- Job: keep a 7 kg battery from rattling in a delivery robot. The pack slides in from the front until two keepers close behind it; this part fills the play at its far end.
- Neighbours: two upright sheet-metal stops, each 28 mm wide, flat from 2 mm to 26 mm above the battery's floor. The pack's flat rear face ends 4 mm in front of them.
- Load: a hard start presses the pack back with about 27 N, shared by both stops.
- The pack is pushed in and pulled out by hand at each change, and this part must stay on its stop.
- Indoors, beside a battery that gets warm.
- 4,000 a year.

The play varies with the pack and the bent stops, so the filler has to be soft. Self-adhesive foam 6 mm thick is squeezed to the 4 mm gap, by a third, and keeps pushing the pack against its keepers.

It measures 20 by 24 mm. That leaves 2 mm at each side of the 28 mm stop, and it fits the flat part above the bend. The area of about 470 mm² takes 13 N at 28 kPa. If a hard start flattens the foam, the pack still moves by less than 4 mm.

The pack meets it squarely, so sliding doesn't rub it off. The corners are rounded to 3 mm, since sharp ones peel first. A steel-rule die cuts it from sheet with the adhesive already on.

CAD program (FreeCAD, mm):

```python
"""Battery pad, lying on its adhesive face. On the stop, x points up and the origin is 15 mm above the battery's floor."""

import FreeCAD as App
import Part
from FreeCAD import Vector

PAD_T = 6
KEEPER_W = 24

pad = Part.makeBox(20, KEEPER_W, PAD_T, Vector(-10, -KEEPER_W / 2, 0))
corners = [e for e in pad.Edges if e.BoundBox.ZLength > PAD_T / 2]
pad = pad.makeFillet(3, corners)

result = pad
Part.show(result)
```
